The rear of a hydraulic power pack is held down by two flat lugs, screwed from above because nobody can reach below. Each lug needs a support on the hollow cross beam under it.

- The beam's flat top is 160 mm wide and the support stands on its centre line. The beam's wall is 10 mm and must stay closed.
- The lug's underside is 36 mm above the beam. The lug is 10 mm thick, with a 17.5 mm hole.
- An M12 screw, 30 mm long, comes down through a 6 mm washer and the lug.
- The full pack weighs about 330 kg on four supports and vibrates with its pump.
- Two for each machine, and six machines a year.

Screwing from above means the thread must be in the support itself. I turn a 40 mm post from S235 bar, 36 mm high, and weld it to the beam. Its top is wide enough to bear the lug all round the 17.5 mm hole, which is large to take up welding errors.

The M12 screw spends 16 of its 30 mm in washer and lug, so 14 mm enters the post, a little over one diameter. The thread is 20 mm deep, which keeps the screw from bottoming.

With its drill point the hole ends about 28 mm down. Some 8 mm of solid metal remains below it, so the beam's wall stays closed.

The weight goes straight down: about 0.8 kN on a 40 mm post is negligible. The diameter follows from the lug's hole, not from strength.

The part in CadQuery (millimetres):

```python
"""Tank post."""

import cadquery as cq

PITCH = {4: 0.7, 5: 0.8, 6: 1, 8: 1.25, 10: 1.5, 12: 1.75, 16: 2, 20: 2.5, 24: 3, 30: 3.5}
DECK_T = 6
LEG_H = 40
TANK_LUG = (60, 140, 10)
TANK_POST_D = 40


def tap_drill(size):
    return round(size - PITCH[size] + 0.01, 1)


def drill_depth(size, deep):
    return deep + 3 * PITCH[size] + 0.3 * tap_drill(size)


TANK_POST_H, TANK_POST_THREAD = LEG_H + DECK_T - TANK_LUG[2], 20

post = (
    cq.Workplane("XY")
    .circle(TANK_POST_D / 2)
    .extrude(TANK_POST_H)
    .faces("<Z or >Z")
    .edges()
    .chamfer(1)
    .faces(">Z")
    .workplane(origin=(0, 0, TANK_POST_H))
    .cboreHole(tap_drill(12), 12, TANK_POST_THREAD, depth=drill_depth(12, TANK_POST_THREAD))
)

result = post
```
